The last gear of a small climbing drive sits on the axle and also fixes the axle endways in its case. Its middle plane on the axle is the datum.

The axle is 3 mm steel with a flat 0.3 mm deep, 5 mm long and centred 8.7 mm to the right. Flanged bushes present their thrust faces at 11.05 mm on each side; leave 0.15 mm of float at each. The driving pinion has 12 teeth, module 0.5, 20°, shift +0.3. It lies 13.5 mm away, and its full teeth reach 3.5 mm to each side. Two wheels of 10.85 mm radius turn on the pinion's axis, from 3 to 5.5 mm on either side.

Reduction is 3.5:1. The load is 0.12 N m in use and 0.85 N m when blocked. The gear must come off the axle for repair. Ten a year, with grease.

Blocked, the teeth take 0.85 / 0.0105 = 81 N. On a 4 mm face at module 0.5 and a form factor of 0.36 this is 112 MPa, above acetal's strength, so the gear is aluminium 7075.

It has 42 teeth with a shift of −0.3. The wheels beside it come within 2.65 mm of the axle's centre, so the hub there is only 4.7 mm across: 0.3 mm of air, and 0.8 mm of wall round a 3.03 mm bore. The hub runs 10.9 mm to each side, so one piece does the work of gear and both spacers.

To the right of the wheels there's room for a 10 mm collar, from 6.5 mm outward. It gives an M3 set screw about 3.5 mm of thread over the axle's flat. At 0.85 N m that screw sees about 940 N at the flat's edge, and should get a slip test.

Six 4 mm holes lighten the web. Rim, collar and bore are turned in one holding, then the teeth are hobbed.

The model, in CadQuery:

```python
"""Output gear. One piece with its hub, whose ends hold the axle between the bushes."""

import math
import cadquery as cq


def polar(radius, angle, centre=(0, 0)):
    return centre[0] + radius * math.cos(math.radians(angle)), centre[1] + radius * math.sin(math.radians(angle))


MODULE = 0.5
PRESSURE_ANGLE = 20
BACKLASH = 0.05  # taken off each gear's teeth
WHEEL_TEETH = 42
SHIFT = 0.3  # profile shift, plus on the pinions and minus on their wheels
RUNNING_PLAY = 0.03
MIDDLE_FACE = 4  # this gear's teeth, centred on the middle plane
END_FLOAT = 0.15  # each side of this gear's hub, and of the pinion with its two wheels
SIDE_GAP = 1  # beside each twin gear: 0.7 is left at full float, and 0.3 with every size at its limit
TWIN_GAP, TWIN_FACE = MIDDLE_FACE + 2 * SIDE_GAP, 2.5  # the twin gears are the two wheels on the pinion's axis, parted to let this gear in
LEAD_IN = 0.3
CASE_HALF = 13
WALL = 1.5
AXLE_D = 3
BUSH_FLANGE_T = 0.75
SPOT_FACE = 0.3
BUSH_X = CASE_HALF - WALL + SPOT_FACE
THRUST_X = BUSH_X - BUSH_FLANGE_T - END_FLOAT
SLEEVE_D, SLEEVE_BORE = 4.7, AXLE_D + RUNNING_PLAY  # the output gear's hub reaches from bush to bush
GEAR_COLLAR_D, GEAR_COLLAR_X = 10, TWIN_GAP / 2 + TWIN_FACE + SIDE_GAP
GEAR_HOLES, GEAR_HOLE_D, GEAR_HOLE_R = 6, 4, 6  # lighten it
GEAR_SCREW_X = (GEAR_COLLAR_X + THRUST_X) / 2
GEAR_SCREW_D = 3


def gear_tip_r(teeth, shift=0, helix=0):
    return MODULE * (teeth / 2 / math.cos(math.radians(helix)) + 1 + shift)


def half_tooth(r, teeth, shift=0, helix=0):
    """Half the angle that an involute tooth spans at radius r."""
    slant = math.cos(math.radians(helix))
    alpha = math.atan(math.tan(math.radians(PRESSURE_ANGLE)) / slant)
    pitch_r = MODULE * teeth / 2 / slant
    at = math.acos(min(pitch_r * math.cos(alpha) / r, 1))
    thick = (math.pi / 2 + 2 * shift * math.tan(math.radians(PRESSURE_ANGLE))) / teeth - BACKLASH / 2 / pitch_r
    return math.degrees(thick + math.tan(alpha) - alpha - math.tan(at) + at)


def gear_outline(teeth, shift=0, helix=0):
    """Involute teeth; the first stands on +x."""
    slant = math.cos(math.radians(helix))
    base_r = MODULE * teeth / 2 / math.hypot(slant, math.tan(math.radians(PRESSURE_ANGLE)))
    tip_r = gear_tip_r(teeth, shift, helix)
    root_r = tip_r - 2.25 * MODULE
    start_r = max(base_r, root_r)
    mid_r = (start_r + tip_r) / 2
    start, mid, tip = (half_tooth(r, teeth, shift, helix) for r in (start_r, mid_r, tip_r))
    outline = cq.Workplane("XY").moveTo(*polar(root_r, -start))
    for k in range(teeth):
        a = 360 * k / teeth
        if start_r > root_r:
            outline = outline.lineTo(*polar(start_r, a - start))
        outline = (
            outline.threePointArc(polar(mid_r, a - mid), polar(tip_r, a - tip))
            .threePointArc(polar(tip_r, a), polar(tip_r, a + tip))
            .threePointArc(polar(mid_r, a + mid), polar(start_r, a + start))
        )
        if start_r > root_r:
            outline = outline.lineTo(*polar(root_r, a + start))
        outline = outline.threePointArc(polar(root_r, a + 180 / teeth), polar(root_r, a + 360 / teeth - start))
    return outline.close()


def sleeve(bore, *outside):
    """Revolves a profile of (radius, z), from its low end up, round a bore with a lead-in at each end."""
    r, low, high = bore / 2, outside[0][1], outside[-1][1]
    return (
        cq.Workplane("XZ")
        .polyline([(r, low + LEAD_IN), (r + LEAD_IN, low), *outside, (r + LEAD_IN, high), (r, high - LEAD_IN)])
        .close()
        .revolve(360, (0, 0), (0, 1))
    )


neck, collar = SLEEVE_D / 2, GEAR_COLLAR_D / 2
hub = sleeve(SLEEVE_BORE, (neck, -THRUST_X), (neck, GEAR_COLLAR_X), (collar, GEAR_COLLAR_X),
             (collar, THRUST_X - LEAD_IN), (collar - LEAD_IN, THRUST_X))
screw = (
    cq.Workplane("YZ", origin=(0, 0, GEAR_SCREW_X))
    .circle(GEAR_SCREW_D / 2)
    .extrude(-GEAR_COLLAR_D)  # M3
)
gear = (
    gear_outline(WHEEL_TEETH, -SHIFT)
    .extrude(MIDDLE_FACE / 2, both=True)
    .pushPoints([(0, 0)])
    .circle(SLEEVE_BORE / 2)
    .cutThruAll()
    .polarArray(GEAR_HOLE_R, 0, 360, GEAR_HOLES)
    .circle(GEAR_HOLE_D / 2)
    .cutThruAll()
    .union(hub)
    .cut(screw)
)

result = gear
```
